- One design serves three places in a folding cargo robot: either side of the fold, and near the front end.
- It spans 1,040 mm between the inner faces of the side rails. Datum: its middle, y = 0.
- Lengthwise rails, 20 mm high and flush on top, butt against it at y = ±360. At the fold, more do so at ±190, where hinge plates also stand on it, and 20 mm posts end under it at ±360.
- Upright sockets for fence posts, 16 mm outside, pass down through it at y = ±455.
- A deck sheet lies on top, held by 4 mm rivets at y = 0 and ±300.
- At the fold two of them press face to face, with 3.1 kN at each of y = ±360.
- A post passes on a sideways push of 250 N, 268 mm above the top face.
- Outdoors; 600 a year.

The sockets are the hard spot. Their 16.25 mm holes take away nearly all of the top and bottom walls of a 20 mm square tube, and leave two upright walls.

About the tube's mid-height, 10 mm below its top face, the post brings 250 × 0.278 = 69.5 N m. The next rails stand 65 and 85 mm away, so the longer side takes 39.4 N m. With 1.5 mm walls the two uprights give 2 × 1.5 × 20² / 6 = 200 mm³, hence 197 MPa. A 1 mm wall would see 295, which leaves little for the welds in S355.

The push at the fold crosses the tube through its top and bottom walls: 3,100 / (2 × 1.5 × 20) = 52 MPa.

It is sawn square to 1,040 mm. Three 4.2 mm rivet holes go through the top wall only; the socket holes go right through. The pattern is symmetrical, so it can be fitted either end first.

The part in build123d (millimetres):

```python
"""Crossmember. Drawn along x from one end, so the brief's y = 0 lies at x = 520; its top faces +y."""

import math
from collections import namedtuple
from build123d import *

HALF_WIDTH = 540
FRAME_TOP = 722
TUBE = 20
WALL, AXLE_WALL = 1.0, 1.5  # tube walls; the thicker one round the axles, hinges and locks
OUTER_Y = HALF_WIDTH - TUBE / 2
TOP_Z = FRAME_TOP - TUBE / 2
SIDES = (-1, 1)
RIVET_HOLE = 4.2
RIVET_Y = (-300, 0, 300)
FENCE_Y = 455
SOCKET_D = 16
SOCKET_HOLE = SOCKET_D + 0.25
X, Y, Z = Vector(1, 0, 0), Vector(0, 1, 0), Vector(0, 0, 1)
ON = (Align.CENTER, Align.CENTER, Align.MIN)


def frame(origin, z_dir, x_dir=None):
    return Location(Plane(origin=origin, z_dir=z_dir, x_dir=x_dir))


Tube = namedtuple("Tube", "length size wall start end holes place")
HOLE_WAYS = {"top": (-Y, 0.5), "under": (Y, 0.5), "through": (-Y, 1), "across": (-Z, 1)}
TUBE_CORNER = 2


def member(a, b, across, start=None, end=None, size=TUBE, wall=WALL, holes=()):
    """The tube whose centre line runs from a to b, cut to the faces with the normals start and end."""
    a, b = Vector(a), Vector(b)
    plane = Plane(origin=a, x_dir=b - a, z_dir=across)

    def cut(normal):
        normal = normal or plane.x_dir
        return tuple(math.degrees(math.atan(-normal.dot(way) / normal.dot(plane.x_dir))) for way in (plane.y_dir, plane.z_dir))

    return Tube((b - a).length, size, wall, cut(start), cut(end), tuple(holes), Location(plane))


def crosswise(y0, y1, z, holes=(), **more):
    return member((0, y0, z), (0, y1, z), X, holes=[(y - y0, *hole) for y, *hole in holes], **more)


RIVETS_ACROSS = [(y, RIVET_HOLE, "top") for y in RIVET_Y]
FENCE_SOCKETS = [(s * FENCE_Y, SOCKET_HOLE, "through") for s in SIDES]
OUTER_SPAN = OUTER_Y - TUBE / 2
CROSSMEMBER = crosswise(-OUTER_SPAN, OUTER_SPAN, TOP_Z, RIVETS_ACROSS + FENCE_SOCKETS, wall=AXLE_WALL)
t = CROSSMEMBER

with BuildPart() as part:
    with BuildSketch(Plane.YZ.offset(-2 * t.size)):
        RectangleRounded(t.size, t.size, TUBE_CORNER)
        RectangleRounded(t.size - 2 * t.wall, t.size - 2 * t.wall, TUBE_CORNER - t.wall, mode=Mode.SUBTRACT)
    extrude(amount=t.length + 4 * t.size)
    for x, angles, keep in ((0, t.start, Keep.TOP), (t.length, t.end, Keep.BOTTOM)):
        split(bisect_by=Plane((x, 0, 0), z_dir=(1, *(-math.tan(math.radians(a)) for a in angles))), keep=keep)
    for x, d, kind in t.holes:
        way, share = HOLE_WAYS[kind]
        with Locations(frame(X * x - way * t.size / 2, way)):
            Cylinder(d / 2, share * t.size, align=ON, mode=Mode.SUBTRACT)

result = part.part
```
